Please close a service hatch on top of a robot's elbow. Through it a technician reaches the screws of a motor plate.

The opening is 77 × 106 mm, in a flat machined rim. Where the casting around it is lower, the rim ends at 91 × 120; where the casting is higher, it ends at 93 × 122, against a step. Measured from the opening's centre, with the first number along the short side, lugs for fixing stand at (−36.5, 51), (−36.5, −51) and (38.5, 1). Everything inside stays below the rim.

The robot is rated IP40 and works in dry rooms. The hatch carries no load, but hands and tools will knock it. 800 are needed each year.

This is a shallow lid that is opened now and then, so I mould it in ABS. That gives the rim, roof and screw posts in one piece with no later work.

It measures 91 × 120, flush with the rim where the casting falls away and 1 mm clear of the step where it rises. It may overhang a cast edge by a few tenths, which does no harm on a seat 7 mm wide. Corners have a 12 mm radius. Since nothing stands above the rim, 7.5 mm of height is enough. That depth just sinks the M3 heads: a floor of 2.5 and a 3 mm head leave them 2 mm below the top.

Walls and roof are 2.2 thick. The sides lean in by 0.3 for the mould, and the top edge is rounded by 4 so that a knock slides off. Three screws, one at each lug, seat the lid without rocking.

Each screw post is joined to the wall by a solid piece of ABS. With plain round posts the mould would soon break beside them. Between the two corner posts and the wall its steel would narrow to 0.7 mm at the rim and thin from there to a feather edge toward the roof, and on both sides of the third post it would run out to nothing. With the slots filled, the steel between post and wall is at least 1.3 mm wide. The plastic is up to 4.7 mm thick there, so a faint sink mark may show.

CAD program (CadQuery, mm):

```python
"""Hatch cover. It lies on the rim at z = 0 with its top toward +z; x runs along the short side, and the opening's centre is at (7.5, 73)."""

import math
import cadquery as cq

CLEAR = {2: 2.4, 2.5: 2.9, 3: 3.4, 4: 4.5, 5: 5.5, 6: 6.6, 8: 9}
CAP_HEAD = {2: (3.8, 1.5), 2.5: (4.5, 2), 3: (5.5, 2.5), 4: (7, 3), 5: (8.5, 4), 6: (10, 5), 8: (13, 6)}  # head, key
DRAFT = math.tan(math.radians(1.5))
COVER_WALL = 2.5
HATCH = (-38, 53, 13, 133)
HATCH_H = 7.5
HATCH_SCREWS = [(-29, 124), (-29, 22), (46, 74)]
HATCH_FILLS = [(-33, 128), (-33, 18), (51, 74)]  # between each screw post and the wall, where the mould's steel would be too thin
COVER_FLOOR = 2.5


def hatch_outline(less=0):
    near, far, rear, ahead = HATCH
    return cq.Sketch().rect(far - near - 2 * less, ahead - rear - 2 * less).vertices().fillet(12 - less)


def cup(less):
    """A drafted cup with a round edge at its top."""
    near, far, rear, ahead = HATCH
    top = hatch_outline(less + 0.3).moved(cq.Location((0, 0, HATCH_H - less)))
    return (
        cq.Workplane("XY", origin=((near + far) / 2, (rear + ahead) / 2, 0))
        .placeSketch(hatch_outline(less), top)
        .loft(ruled=True)
        .faces(">Z")
        .edges()
        .fillet(4 - less)
    )


def placed(solid, points):
    return cq.Workplane("XY").pushPoints(points).eachpoint(lambda loc: solid.moved(loc))


# Posts in the cover, and the wells and holes in them that sink its screws
thread = 3
well = CAP_HEAD[thread][0] / 2 + 0.5
posts = placed(cq.Solid.makeCone(well + 1.6, well + 1.6 + HATCH_H * DRAFT, HATCH_H), HATCH_SCREWS)
fills = placed(cq.Solid.makeCone(5, 5.2, HATCH_H), HATCH_FILLS)
pin = (
    cq.Workplane("XZ")
    .polyline([
        (0, 0),
        (CLEAR[thread] / 2, 0),
        (CLEAR[thread] / 2 + 0.1, COVER_FLOOR),
        (well, COVER_FLOOR),
        (well + HATCH_H * DRAFT, HATCH_H + 5),
        (0, HATCH_H + 5),
    ])
    .close()
    .revolve(360, (0, 0, 0), (0, 1, 0))
)
wells = placed(pin.val(), HATCH_SCREWS)

room = cup(COVER_WALL - 0.3).cut(posts).cut(fills)

result = cup(0).cut(room).cut(wells)
```
